We need the fitting at the end of an air conditioner's liquid pipe, where the installer connects the line from outdoors. It is made 300,000 times a year.

On our side is a copper tube, 6.35 mm outside and 4.95 mm inside, which is torch brazed in before the coil is tested. On the installer's side come a 45 degree flare on 6.35 mm tube and a flare nut with 7/16-20 UNF thread. The joint is metal to metal, has no gasket and may be undone and remade.

Refrigerant reaches 4.15 MPa, hot or cold. The installer holds the fitting with one spanner while turning the nut with another, so that the thin tube isn't twisted. A second pipe runs parallel, its centre 24 mm away.

The fitting needs a smooth sealing cone, a clean thread and metal that brazes to copper, so I turn it from 14 mm hexagonal brass bar, C360.

The hexagon stays 14 mm long for the installer's spanner and remains well inside the 24 mm to the next pipe. Its end has a 6.4 mm socket, 8 mm deep, which leaves a narrow gap for the braze on the 6.35 mm tube. Beyond it the bore is 4.8 mm, close to the tube's own.

The other end stands 13 mm proud and finishes in a 45 degree cone to match the flare. A 3 mm relief behind the thread lets the tool run out and the nut screw on fully.

At the relief the brass is 9.1 mm outside and 4.8 mm inside, or 47 mm². Pressure over the full 9.1 mm pulls with 270 N, which is 6 MPa.

Tightening the nut loads the brass far more. At 18 N·m, the top of the usual range for this size, the relief is twisted between thread and hexagon to 130 MPa in shear, which equals about 230 MPa in tension. The nut's pull doesn't reach the relief, as it closes between the thread and the cone. With a friction factor of 0.2 it is about 8,100 N, and presses the short neck there to 170 MPa. Half-hard C360 yields near 310 MPa, but the heat of brazing can soften it to about 125 MPa, and then both relief and neck yield as the nut is tightened. So the flame must stay on the socket end, with the thread end held in a heat sink, and brazed samples must take 18 N·m without the relief staying twisted or the neck shortened before the fitting is released.

CAD program (OpenSCAD, mm):

```openscad
// Liquid union.

$fn = 96;

socket_l = 8;

// Liquid line
d = 6.35;
thread = 11.11;
pitch = 1.27;
length = 13;
bore = 4.8;
af = 14;

union_hex_l = 14;
relief_l = 3;

socket_d = floor((d + 0.1) * 10) / 10;
eps = 0.01;

// Radius and height from the flare cone's tip down to the hexagon.
module union_outline() {
    tip = bore / 2 + 0.4;
    neck = thread / 2 - 0.8 * pitch;
    crest = thread / 2;
    cone = length - (neck - tip);

    polygon([
        [0, -eps],
        [0, length],
        [tip, length],
        [neck, cone],
        [neck, cone - 0.8],
        [crest, cone - 0.8 - (crest - neck)],
        [crest, relief_l],
        [neck, relief_l],
        [neck, -eps]
    ]);
}

module spigot() {
    rotate_extrude()
        union_outline();
}

module body() {
    difference() {
        union() {
            translate([0, 0, -union_hex_l])
                cylinder(d = af / cos(30), h = union_hex_l, $fn = 6);
            spigot();
        }

        // Bore
        translate([0, 0, -union_hex_l - eps])
            cylinder(d = bore, h = union_hex_l + length + 2 * eps);

        // Socket
        translate([0, 0, -union_hex_l - eps])
            cylinder(d = socket_d, h = socket_l + eps);
    }
}

body();
```
